- Keeps a rack from sliding off the one below. Each rack has two pins, 276 apart, on top of its side walls.
- Datum: the wall's top edge, on the pin's axis.
- Below the edge: a hole reamed to 4.00 in 12 mm thick aluminium, 10 deep.
- Above it: the next rack's wall rests on this edge and carries the weight. Its socket is 5.5 in diameter and 7 deep.
- Racks are set down by hand, a couple of millimetres off.
- Load: 50 N sideways, possibly all on one pin.
- Washed often and dried at up to 70 °C. The pin must never work loose.
- 6,000 a year.

The pin is round throughout and gets wet, so I turn it from 303 stainless, which cuts freely.

The shank measures 4.03 mm, a 0.03 mm press fit that needs no screw or glue. It is 7 mm long, which leaves space below it in the hole, and a 0.4 mm chamfer starts it straight.

The head is 5 mm in diameter. Its shoulder sits on the wall's edge and sets the height, and the socket has 0.25 mm of play all round. At 5.5 mm high, the head stays 1.5 mm short of the socket's floor, so the walls carry the weight.

The top is a full hemisphere, which guides in a rack set down about 2 mm off. Below it are 3 mm of straight side. A 50 N push at that height bends the shank with 150 N·mm, about 23 MPa.

The part in FreeCAD (millimetres):

```python
"""Stacking pin."""

import FreeCAD as App
import Part
from FreeCAD import Vector

PIN_D, PIN_H = 5, 5.5
PIN_HOLE = 4
SHANK_D, SHANK_L, SHANK_LEAD = PIN_HOLE + 0.03, 7, 0.4  # press fit in a reamed hole

shank = Part.makeCylinder(SHANK_D / 2, SHANK_L, Vector(0, 0, -SHANK_L))
bottom = [e for e in shank.Edges if abs(e.CenterOfMass.z + SHANK_L) < 1e-4]
shank = shank.makeChamfer(SHANK_LEAD, bottom)

head = Part.makeCylinder(PIN_D / 2, PIN_H - PIN_D / 2)
dome = Part.makeSphere(PIN_D / 2, Vector(0, 0, PIN_H - PIN_D / 2), Vector(0, 0, 1), 0, 90, 360)

result = shank.fuse(head).fuse(dome).removeSplitter()
Part.show(result)
```
